Three 18650 cells lie side by side in an open holder on a circuit board inside a mobile robot. They must not jump out when the robot is bumped or carried upside down.

- Four posts with M3 threads stand at x ±26, y ±42.5 mm from the board's centre. Their tops are 0.4 mm above the cells.
- The cells lie along y, 65 mm long, on a 19.5 mm pitch.
- Plugs at both ends of the board, near y ±42 and between x -15 and 12, have leads that rise straight up.
- Other leads cross about 6 mm above the posts' tops.
- A bump may push the cells up with 25 N in all.
- The guard must insulate, and the cells should be visible.

One is needed per robot, 1,500 a year.

A flat, clear plate does all of this, so it is laser-cut from 2 mm acrylic. It cannot short the cells, and it shows whether they lie the right way round.

The plate measures 60 x 93 mm and has four 3.4 mm holes for the posts' screws. At each end a bay 42 mm wide and 12.5 mm deep lets the plugs' leads rise. The corners beside the bays remain as 9 mm fingers that reach the posts.

Two slots, 8 mm wide and 52 mm long, lie over the gaps between the cells. The strips left between and beside them still cover the crown of each cell.

With 25 N spread over the cells, the bending moment in the middle is about 330 N mm. The section there is 44 mm wide after the slots, so the stress is 330 x 6 / (44 x 2²) = 11 MPa, which acrylic bears easily. Plate and pan-head screws together stand 4.4 mm above the posts, under the crossing leads.

The model, in build123d:

```python
"""Cell guard. Keeps the cells in their holder; leads rise through the bays at its ends."""

from itertools import product as combinations
from math import atan2, degrees, dist
from build123d import *

SIDES = (1, -1)  # left, right
CLEAR = {2: 2.4, 2.5: 2.9, 3: 3.4, 4: 4.5, 5: 5.3}  # clearance hole for each thread
SUPPLY_SIZE = (60, 93)
GUARD_T = 2
SUPPLY_HOLES = list(combinations((26, -26), (-42.5, 42.5)))
CELL_PITCH = 19.5


def both(half):
    """A right half of an outline, closed by its mirror image."""
    return half + [(-c[0], *c[1:]) for c in reversed(half)]


def outline(corners, radius=0, mode=Mode.ADD):
    """Sketches a polygon; a corner's third number is its own radius."""
    face = Face(Wire.make_polygon([c[:2] for c in corners]))
    for x, y, *own in corners:
        if r := own[0] if own else radius:
            face = face.fillet_2d(r, [face.vertices().sort_by_distance((x, y, 0))[0]])
    add(face if face.normal_at().Z > 0 else -face, mode=mode)


def holes(diameter, places):
    with Locations(*places):
        Circle(diameter / 2, mode=Mode.SUBTRACT)


def slot(start, end, width):
    with Locations(((start[0] + end[0]) / 2, (start[1] + end[1]) / 2)):
        SlotCenterToCenter(dist(start, end), width, degrees(atan2(end[1] - start[1], end[0] - start[0])), mode=Mode.SUBTRACT)


w, length = SUPPLY_SIZE
with BuildPart() as guard:
    with BuildSketch():
        outline(both([(21, -34), (21, -length / 2), (w / 2, -length / 2), (w / 2, length / 2), (21, length / 2), (21, 34)]), 2)
        holes(CLEAR[3], SUPPLY_HOLES)
        for s in SIDES:
            slot((s * CELL_PITCH / 2, -22), (s * CELL_PITCH / 2, 22), 8)
    extrude(amount=GUARD_T)

result = guard.part
```
